The inner half of a toy robot's forearm, the half that faces the body, one design for both arms. Datum: the elbow's axis y; x runs to the hand; the halves meet at y = 0.

- Upper arm: a cheek at 8.44 mm each side of y = 0, with a 7.24 mm bore, ending at 11.8. A rubber ring, 7.1 mm bore, squeezed to 1.44 mm, brakes against the cheek.
- Its stop block, 7.6 mm wide, starts 6.1 mm behind the axis, with its lower face level with the axis, and must end the travel when the arm is straight.
- A cover disc with a 4 mm peg closes the bore outside.
- Hand: 29 mm round, flange 32.6 x 1.4 mm resting at x = 75.8, with an eight-sided spigot behind, 28 mm over corners.
- The robot's base passes 24 mm from y = 0 at x = 74.

A child forces the hand with 20 N at x = 81. 100,000 a year.

I mould it in ABS, drawn along the elbow's axis, with a 1.9 mm wall. The bulb swells to a radius of 25.6 mm at x = 59 and is back to 22.7 at x = 74, which clears the base by 1.3 mm.

The eye's face lies 7 mm from the seam and leaves the ring its 1.44 mm. From it stands a hollow trunnion, 7 mm across, whose bore takes the disc's peg.

Round the back of the eye runs a groove, 4.3 mm to this side of the seam, over a core of 5.7 mm radius. Its end meets the stop block. 20 N at 81 mm gives about 220 N there, 7.5 mm from the axis, or 10 MPa over both halves.

A half ledge at 75.8 holds the hand's flange, and a half octagon keeps the hand from turning. Two tubes at x = 35 and 65 take screws from this inner side, out of sight. They run 8 mm past the seam to meet the other half's bosses. A rebate takes that half's lip.

The model, in build123d:

```python
"""Forearm inner."""

import math
from functools import cache
from build123d import *

WALL, THIN = 1.9, 1.6  # the shell; the eye's hollow core and the web at the groove's end
DRAFT = 1.0
PIN_DRAFT = 0.6
SEAM_GAP, LIP, PLAY = 0.1, 1.0, 0.1  # each half stops short of its seam; the lip that laps it; play of located pieces
SKIN = 0.45  # bosses and ribs end this far under the outer skin
CONE = 6  # round faces that stand along the pull lean by this much, so that they draw
FAR = 400  # beyond the product
PILOT_D = 2.1
CLEAR_D = 3.0
BOSS_D = 5.4
WELL_D, WELL_WALL, WELL_FLOOR = 5.6, 1.3, 2.0
ELBOW_HALF = 11.8
STEM_R, STEM_HALF = 9, 7
TRUNNION_R = 3.5
PEG_D = 4
STOP_HALF = 3.8
EYE_CORE_R = 5.7
FOREARM_ROWS = [(15.5, 7.5), (17.5, 11), (21, 14.9), (26.3, 18.3), (35.6, 22), (51.2, 25.1), (59.1, 25.6), (67, 24.9), (73.8, 22.7), (77.4, 19.5), (79.2, 16.4)]  # from the elbow, radius
FOREARM_SCREWS, FOREARM_SEAT = [(35, 0), (65, 0)], 8
FIST_R, FIST_FLANGE_R, FIST_SEAT = 14.5, 16.3, 75.8
SIDE = Plane.XZ  # sketches read (x, z); its heights read -y
FRONT = Plane.YZ  # sketches read (y, z); its heights read x
OUT = Plane((0, 0, 0), (-1, 0, 0), (0, 1, 0))  # sketches read (-x, z); its heights read y


def tan(degrees):
    return math.tan(math.radians(degrees))


def outline(corners, grow=0.0):
    """A face from corners (u, v) or (u, v, radius), grown all round."""
    with BuildSketch() as sketch:
        Polygon(*[c[:2] for c in corners], align=None)
        for corner in (c for c in corners if len(c) > 2):
            fillet(sketch.vertices().sort_by_distance(corner[:2])[0], corner[2])
        if grow:
            offset(amount=grow, kind=Kind.INTERSECTION)
    return sketch.face()


def oblong(u0, u1, v0, v1, radius=0.0):
    return outline([(u, v, radius) if radius else (u, v) for u, v in ((u0, v0), (u1, v0), (u1, v1), (u0, v1))])


def prism(plane, face, base, tip, draft=0.0):
    """The face, drawn on the plane, from the height base to the height tip; it narrows by its draft."""
    way = plane.z_dir * (tip - base)
    solid = Solid.extrude(plane.offset(base) * face, way)
    if draft:
        ends = solid.faces().sort_by(Axis(plane.origin, way))
        solid = solid.draft(ends[1:-1], Plane(plane.offset(base).origin, z_dir=way), draft)
    return solid


def turned(plane, profile, at=(0, 0)):
    """The profile's corners (radius, height[, fillet]) revolved about the plane's normal through at."""
    section = Plane.XZ * (profile if isinstance(profile, Face) else outline(profile))
    return (plane.location * Pos(*at)) * Solid.revolve(section, 360, Axis.Z)


def rod(plane, at, d, start, end, draft=0.0):
    """A round bar of diameter d at the height start, which widens by its draft toward the height end."""
    return turned(plane, [(0, start), (d / 2, start), (d / 2 + abs(end - start) * tan(draft), end), (0, end)], at)


def block(x0, x1, y0, y1, z0, z1):
    return Solid.make_box(abs(x1 - x0), abs(y1 - y0), abs(z1 - z0), Plane((min(x0, x1), min(y0, y1), min(z0, z1))))


def octagon(radius):
    return outline([tuple(Vector(radius, 0).rotate(Axis.Z, 22.5 + 45 * k))[:2] for k in range(8)])


def flipped(points):
    """Places (x, z) as the plane OUT reads them."""
    return [(-p[0], *p[1:]) for p in points]


def common(a, b):
    """What two solids share."""
    return Part(Compound(a.intersect(b).solids()).wrapped)


def size_at(rows, column, place):
    """A column's value on a smooth curve that passes through the rows and never overshoots them."""
    place = min(max(place, rows[0][0]), rows[-1][0])
    k = max(i for i in range(len(rows) - 1) if rows[i][0] <= place)
    rate = lambda i: (rows[i + 1][column] - rows[i][column]) / (rows[i + 1][0] - rows[i][0])
    blend = lambda p, q: 2 * p * q / (p + q) if p * q > 0 else 0
    p, q = blend(rate(max(k - 1, 0)), rate(k)), blend(rate(k), rate(min(k + 1, len(rows) - 2)))
    step = rows[k + 1][0] - rows[k][0]
    t = (place - rows[k][0]) / step
    return (1 + 2 * t) * (1 - t) ** 2 * rows[k][column] + t * t * (3 - 2 * t) * rows[k + 1][column] + step * t * (1 - t) * ((1 - t) * p - t * q)


def inside(rows, column, place, inset, sign=1):
    """That value for a skin that lies inset further in, measured square to the slope."""
    turns = [math.radians(a) for a in range(-80, 81, 5)]
    return sign * (min if inset >= 0 else max)(sign * size_at(rows, column, place + inset * math.sin(a)) - inset * math.cos(a) for a in turns)


def stations(rows, start, end, count):
    """Places from start to end, at even steps along the rows' steepest curve."""
    fine = [start + (end - start) * k / 200 for k in range(201)]
    run = [0]
    for a, b in zip(fine, fine[1:]):
        run.append(run[-1] + math.hypot(b - a, max(abs(size_at(rows, c, b) - size_at(rows, c, a)) for c in range(1, min(len(rows[0]), 4)))))
    return [size_at(list(zip(run, fine)), 1, run[-1] * k / (count - 1)) for k in range(count)]


def spun(plane, rows, inset, start, end, crown=(0, 0)):
    """A round body through rows (height, radius), from start to end. crown: degrees by which its ends rise to the axis."""
    points = [(inside(rows, 1, h, inset), h) for h in stations(rows, start, end, 15)]
    with BuildSketch() as profile:
        with BuildLine():
            Spline(*points)
            Polyline(points[-1], (0, end + points[-1][0] * tan(crown[1])), (0, start - points[0][0] * tan(crown[0])), points[0])
        make_face()
    return turned(plane, profile.face())


@cache
def forearm_form(side, inset):
    """The bulb along x, and its stem to the eye on the y axis."""
    with BuildPart() as forearm:
        with BuildSketch(SIDE.offset(side * (2 + inset))):
            with Locations((12, 0)):
                SlotCenterToCenter(24, 2 * (STEM_R - inset + (2 + inset) * tan(DRAFT)))
        extrude(amount=STEM_HALF + 2, dir=(0, side, 0), taper=DRAFT)
        fillet(forearm.faces().sort_by(Axis.Y)[-1 if side > 0 else 0].edges(), 3.2 - inset)
        add(spun(Plane((0, 0, 0), (0, -side, 0), (1, 0, 0)), FOREARM_ROWS, inset, FOREARM_ROWS[0][0] + inset, FOREARM_ROWS[-1][0] - inset, (CONE, CONE)))
    return forearm.part


def past_y(side, by, seam=0):
    return block(-FAR, FAR, seam - side * by, seam - side * FAR, -FAR, FAR)


@cache
def within(form, past, side):
    """Where a half's bosses and ribs may stand: under its skin, or beyond its seam."""
    return form(side, SKIN).fuse(past(side, -0.4))


def seam_cut(form, past, side, wall, tongue):
    """What is cut off a half at its seam: it keeps a tongue, or gets the rebate that takes one."""
    if tongue:
        return past(side, -SEAM_GAP).cut(form(side, wall / 2 + PLAY / 2).cut(past(side, LIP)))
    return past(side, -SEAM_GAP).fuse(common(form(side, wall / 2 - PLAY / 2), past(side, -LIP - 2 * PLAY)))


def toward(start, end):
    return math.copysign(1, end - start)


def boss(plane, at, seat, root):
    return rod(plane, at, BOSS_D, seat, root, PIN_DRAFT)


def pilot(plane, at, seat, floor, d=PILOT_D):
    """The hole that a tapping screw cuts its thread in, with a lead-in."""
    way, r = toward(seat, floor), d / 2
    return turned(plane, [(0, seat - way), (r + 0.3, seat - way), (r + 0.3, seat), (r, seat + 0.3 * way), (r - abs(floor - seat) * tan(PIN_DRAFT), floor), (0, floor)], at)


def wall_height(room, plane, at, seat, way):
    """Where the line of a boss, from its seat, leaves the room."""
    start = plane.from_local_coords((*at, seat))
    return seat + way * max((point - start).dot(plane.z_dir * way) for point, _ in room.find_intersection_points(Axis(start, plane.z_dir)))


def pilot_to_wall(room, plane, at, seat, way, d=PILOT_D):
    return pilot(plane, at, seat, wall_height(room, plane, at, seat, way) - 0.6 * way, d)


def well(plane, at, seat, mouth, d=WELL_D):
    """The tube that takes a screw's head down to its seat."""
    return rod(plane, at, d + 2 * WELL_WALL, seat, mouth, PIN_DRAFT)


def well_bore(plane, at, seat, mouth, d=WELL_D, floor=WELL_FLOOR):
    way = toward(seat, mouth)
    return turned(plane, [(0, seat - way), (CLEAR_D / 2, seat - way), (CLEAR_D / 2, seat + floor * way), (d / 2, seat + floor * way),
                          (d / 2 + abs(mouth - seat) * tan(PIN_DRAFT), mouth), (0, mouth)], at)


def ledge(plane, bore, low, high, pull, true_at, at=(0, 0)):
    """A wall across a half shell, with a round bore. It lies between the heights low and high at true_at from the seam, and thickens along the pull."""
    grow = lambda reach: (reach - true_at) * tan(PIN_DRAFT)
    section = Plane(plane.from_local_coords((*at, 0)), pull, Vector(pull).cross(plane.z_dir))
    wedge = prism(section, outline([(-3, low - grow(-3)), (40, low - grow(40)), (40, high + grow(40)), (-3, high + grow(-3))]), -40, 40)
    return wedge.cut(rod(plane, at, 2 * bore, low - 1, high + 1))


TRUNNION_END = ELBOW_HALF + 0.3
FIST_KEY = 14  # the eight-sided spigot on the fist's back


def cuff_notches():
    return [rod(FRONT, (0, 0), 2 * (FIST_R + 0.15), FIST_SEAT + 0.6, 90), prism(FRONT, octagon(FIST_KEY + 0.15), FIST_SEAT - 4, FIST_SEAT + 1)]


def stop_groove(side):
    """The groove round the back of the eye; its end meets the upper arm's block when the arm is straight."""
    return prism(OUT, oblong(-0.08, STEM_R + 3, -STEM_R - 3, STEM_R + 3), -side * 2, side * (STOP_HALF + 0.5), PIN_DRAFT)


side = -1

clip, room, posts = within(forearm_form, past_y, side), forearm_form(side, WALL), flipped(FOREARM_SCREWS)
with BuildPart() as half:
    add(forearm_form(side, 0))
    add(room, mode=Mode.SUBTRACT)
    add(common(ledge(FRONT, FIST_KEY - 2, FIST_SEAT - 1.5, FIST_SEAT, (0, side, 0), FIST_FLANGE_R), forearm_form(side, SKIN)))
    add(prism(OUT, oblong(-THIN, 0.5, 0.8 - STEM_R, STEM_R - 0.8), side * (STEM_HALF - WALL + 0.2), side * 0.3, DRAFT))
    add(seam_cut(forearm_form, past_y, side, WALL, side > 0), mode=Mode.SUBTRACT)
    add([*cuff_notches(), stop_groove(side)], mode=Mode.SUBTRACT)
    # The two halves meet on the eye's core, under the friction rings
    add(rod(OUT, (0, 0), 2 * EYE_CORE_R, 0, side * (STEM_HALF - WALL + 0.4), DRAFT))
    add(rod(OUT, (0, 0), 2 * (EYE_CORE_R - THIN), side * (STEM_HALF - WALL - 0.2), -side, DRAFT), mode=Mode.SUBTRACT)
    add(turned(OUT, [(r, side * h) for r, h in ((PEG_D / 2, STEM_HALF - 0.5), (TRUNNION_R, STEM_HALF - 0.5), (TRUNNION_R - 0.06, TRUNNION_END - 0.3),
                                                (TRUNNION_R - 0.35, TRUNNION_END), (PEG_D / 2 + 0.06, TRUNNION_END))]))
    if side > 0:
        add([common(boss(OUT, at, FOREARM_SEAT, 30), clip) for at in posts])
        add([pilot_to_wall(room, OUT, at, FOREARM_SEAT, 1) for at in posts], mode=Mode.SUBTRACT)
    else:
        add([common(well(OUT, at, FOREARM_SEAT, -30), clip) for at in posts])
        add([well_bore(OUT, at, FOREARM_SEAT, -30) for at in posts], mode=Mode.SUBTRACT)

result = half.part
```
